Design the plate that joins a robot's hollow nylon arm to its steel shoulder bracket. It lies flat on the arm's inner face and is both glued and screwed there; the bracket's web is welded to its other side.

Datum on that face, in mm, as (back, up). The arm has five M6 inserts at (43, 20), (61, 9), (55, −16), (43, −43) and (18, −60), in a 4 mm wall; cap screws with 10 mm heads come from the web's side. The web is 6.35 thick and stands on the strip from 25 to 31.4 back, between −54 and 7 up. All this happens inside an armhole in the body shell, bounded by a circle of radius 27 about (47, 5), one of 21 about (27, −56), and their tangents; the plate must not touch it.

The load is 49 N downward, 342 in front of the screws' middle. We need 400 a year.

Since the web is welded to it, the plate is S235 too: 4.76 mm thick, laser-cut, and coated after welding except on the face that is glued.

The outline follows the armhole, 3 mm smaller all round: a 24 mm radius above, 18 mm below, and straight tangents between. That gives the glue the largest face the hole allows, 106 mm long. The tightest screw hole, the lowest one, keeps almost 5 mm of steel to the edge.

The tray tries to turn the arm in the plane of this face, with 49 × 0.342 = 16.8 N·m. If the glue gave way, the five screws would still hold. The farthest lies 49 mm from their middle and would take about 150 N in shear, or some 4 MPa on the nylon around its insert.

The 6.6 mm holes leave the screws a little play, so the arm can be set in a jig before the glue hardens.

The part in build123d (millimetres):

```python
"""Shoulder flange. It is bonded and screwed flat on the arm, and welded to the web."""

import math
from build123d import *

CLEAR = {3: 3.4, 4: 4.5, 5: 5.5, 6: 6.6, 8: 9}  # clearance holes of metric screws, by size
PLATE_T = 4.76
FLANGE = [(47, 5, 24), (27, -56, 18)]
ARM_BOLTS = [(43, 20), (61, 9), (55, -16), (43, -43), (18, -60)]  # back (x) and up (y) on the arm's inner face


def sin(degrees):
    return math.sin(math.radians(degrees))


def cos(degrees):
    return math.cos(math.radians(degrees))


def spanned(circles):
    """Two circles (x, y, radius) and all that lies between them."""
    (x, y, r), (u, v, q) = circles
    heading, spread = math.degrees(math.atan2(v - y, u - x)), math.degrees(math.acos((r - q) / math.hypot(u - x, v - y)))
    with BuildSketch(mode=Mode.PRIVATE) as outline:
        Polygon(*[(a + size * cos(heading + way * spread), b + size * sin(heading + way * spread)) for (a, b, size), way in zip((*circles, *circles[::-1]), (-1, -1, 1, 1))], align=None)
        for a, b, size in circles:
            with Locations((a, b)):
                Circle(size)
    return outline.sketch


def holes(size, points):
    with Locations(*points):
        Hole(size / 2)


with BuildPart() as flange:
    extrude(spanned(FLANGE), amount=PLATE_T, dir=(0, 0, 1))
    holes(CLEAR[6], ARM_BOLTS)

result = flange.part
```
